This piece joins a drill chuck to a cordless screwdriver. Datum: the chuck body's rear face, which it seats against; that face is 15.4 mm in diameter.

Forward of the datum, the body has a 3/8-24 UNF thread 14.7 mm deep with a 10.2 mm countersunk mouth. The joint is tightened to 15 N m. A left-hand M3×0.5 screw comes from the front on the axis, its tip ending 8 mm forward of the datum. It must hold the joint in reverse.

Rearward is the bit holder, 25 mm deep, to ISO 1173 form E 6.3: hexagon 6.29 to 6.35 mm across flats, ball groove 4.7 mm in diameter, its floor starting 9.5 mm from the end.

Loads are 300 N of feed, 3.3 N m of drilling torque, and 100 N sideways applied 39 mm forward of the datum. Indoor use, wiped with oil. We build 4,000 chucks a year, one shank each.

The hexagon sees the worst of it. With 4 mm of it outside the holder, the side load acts on a lever of 39 + 6.5 + 4 = 49.5 mm and gives about 185 MPa at the holder's mouth and about 205 MPa in the thinner ball groove. Holder balls and flats also wear it. Hardened 42CrMo4 covers both. The piece is turned, the hexagon milled, and black oxide holds the oil; the threads are left soft.

The hexagon is 6.32 mm across flats, mid-limit, and 29 mm long, with 28 mm of full flat for the 25 mm holder. A 1 mm radius eases it into the collar.

The collar, 14 mm in diameter and 6.5 mm long, seats on the body's face. In front of it a relief 1.4 mm wide with a 0.6 mm radius lets the thread finish short of the collar. The stub is 13 mm long with 10 mm of full thread, and does not bottom. Its end is tapped 6 mm deep, left-hand, which gives the lock screw almost 5 mm of engagement.

The model, in CadQuery:

```python
"""Shank."""

import cadquery as cq
from math import radians, tan

GAP = 0.2
DRILL_POINT = 140
STUB_D = 9.525
HEX_AF, HEX_CORNERS, HEX_LENGTH, HEX_CHAMFER = 6.32, 7.2, 29, 0.5  # the flats' limits are 6.29 and 6.35
GROOVE_D, GROOVE_R, GROOVE_FROM_END, GROOVE_LAND, GROOVE_FLANK = 4.7, 2.4, 9.5, 1, 30
COLLAR_D, COLLAR_LENGTH, COLLAR_R = 14, 6.5, 1
STUB_LENGTH, STUB_CHAMFER, RELIEF_WIDTH, RELIEF_R = 13, 0.8, 1.4, 0.6
LOCK_DEPTH, LOCK_DRILL_DEPTH, LOCK_MOUTH_D = 6, 7.5, 3.5
SCREW_D = 3
SCREW_PITCH = 0.5
SHANK_END = COLLAR_LENGTH + HEX_LENGTH
GROOVE_AT = SHANK_END - GROOVE_FROM_END


def point_length(d):
    return d / 2 / tan(radians(DRILL_POINT / 2))


def drilled(d, mouth, floor):
    """Half section of a drilled hole, with the drill's point."""
    return [(0, floor + point_length(d)), (d / 2, floor), (d / 2, mouth)]


def stub_outside():
    core = STUB_D / 2 - STUB_CHAMFER
    return [(core, -STUB_LENGTH), (STUB_D / 2, STUB_CHAMFER - STUB_LENGTH),
            (STUB_D / 2, -RELIEF_WIDTH - STUB_CHAMFER), (core, -RELIEF_WIDTH), (core, 0)]


corner, neck, flank = HEX_CORNERS / 2, GROOVE_D / 2, radians(GROOVE_FLANK)
blend, slope = GROOVE_R * tan(flank / 2), (corner - neck) / tan(flank)
front, back = GROOVE_AT - GROOVE_LAND - blend, GROOVE_AT + blend

flat = (
    cq.Workplane("XY")
    .box(COLLAR_D, 2 * HEX_AF, 2 * HEX_LENGTH, centered=(False, True, False))
    .edges("|Y").fillet(COLLAR_R)
    .translate((HEX_AF / 2, 0, COLLAR_LENGTH))
)
flats = cq.Workplane("XY").polarArray(0, 30, 360, 6).eachpoint(lambda loc: flat.val().moved(loc))

points = [
    *drilled(SCREW_D - SCREW_PITCH, -STUB_LENGTH, LOCK_DRILL_DEPTH - STUB_LENGTH),
    *stub_outside(), (COLLAR_D / 2, 0), (COLLAR_D / 2, COLLAR_LENGTH), (corner, COLLAR_LENGTH),
    (corner, front - slope), (neck, front), (neck, back), (corner, back + slope),
    (corner, SHANK_END - HEX_CHAMFER), (corner - HEX_CHAMFER, SHANK_END), (0, SHANK_END),
]
outline = (
    cq.Sketch()
    .polygon([*points, points[0]])
    .vertices(cq.selectors.BoxSelector((corner - GAP, COLLAR_LENGTH - GAP, -GAP),
                                       (COLLAR_D / 2 + GAP, COLLAR_LENGTH + GAP, GAP)))
    .fillet(COLLAR_R)
    .reset()
    .vertices(cq.selectors.BoxSelector((neck - GAP, front - GAP, -GAP), (neck + GAP, back + GAP, GAP)))
    .fillet(GROOVE_R)
    .reset()
    .vertices(cq.selectors.NearestToPointSelector((0, 0, 0)))
    .fillet(RELIEF_R)
    .reset()
)

shank = (
    cq.Workplane("XZ")
    .placeSketch(outline)
    .revolve(360, (0, 0, 0), (0, 1, 0))
    .faces("<Z").workplane(origin=(0, 0, 0))
    .cskHole(SCREW_D, LOCK_MOUTH_D, 90, depth=LOCK_DEPTH)
    .cut(flats)
)

result = shank
```
